On a robot's panel gripper this part fixes a round aluminium tube, 40 mm outside with a 4 mm wall, to a flat face on a beam, a jaw or a camera. Each face offers two M8 threads 60 mm apart in aluminium, at least 12 mm deep, which bear 15 kN each, and the tube crosses the line between them at its middle. The joint must resist 50 N m about the tube, let a fitter slide and turn the tube when a panel changes, add little weight to the arm, and 6,400 are needed a year.

Two screws are there anyway, so one of them also does the clamping. The block is 80 x 50 x 56 mm with a 40 mm bore through its middle. A 3 mm slit runs from the bore out through one side only, and the screw on that side draws it shut. The other side stays whole and keeps its seat when the tube is loosened.

At 15 kN and a friction of 0.15 the bore resists roughly 2 x 15,000 x 0.15 x 0.02 = 90 N m, against 50 asked. The screw holes leave 5.5 mm of metal to the bore and to the ends. Their 3 mm counterbores let an M8 x 65 screw use the full 12 mm of thread.

Aluminium 6061 keeps the weight low. The block is sawn from flat bar, so only the bore, holes and slit are milled.

CAD program (CadQuery, mm):

```python
"""Saddle clamp."""

import cadquery as cq

LEAD_IN = 0.5  # chamfer of turned edges and bored mouths
TUBE_D = 40
CLAMP_W = 56
CLAMP_L = 50
CLAMP_SCREWS = 60
SLIT = 3
CLEARANCE = {3: 3.4, 4: 4.5, 5: 5.5, 6: 6.6, 8: 9, 10: 11, 12: 13.5, 16: 17.5, 24: 26}

CLAMP_PAIR = [(-CLAMP_SCREWS / 2, 0), (CLAMP_SCREWS / 2, 0)]
CLAMP_SPAN = 80
SADDLE_SUNK = 3


def make_saddle_clamp():
    slit = (
        cq.Workplane("XY")
        .box(22 + 2, CLAMP_L + 2, SLIT, centered=(False, True, True))
        .translate((TUBE_D / 2 - 2, 0, 0))
    )
    return (
        cq.Workplane("XY")
        .box(CLAMP_SPAN, CLAMP_L, CLAMP_W)
        .faces(">Y")
        .workplane(origin=(0, 0, 0))
        .hole(TUBE_D)
        .faces(">Y")
        .edges("%CIRCLE")
        .chamfer(LEAD_IN)
        .faces(">Z")
        .workplane(origin=(0, 0, 0))
        .pushPoints(CLAMP_PAIR)
        .cboreHole(CLEARANCE[8], 15, SADDLE_SUNK)
        .cut(slit)
    )


result = make_saddle_clamp()
```
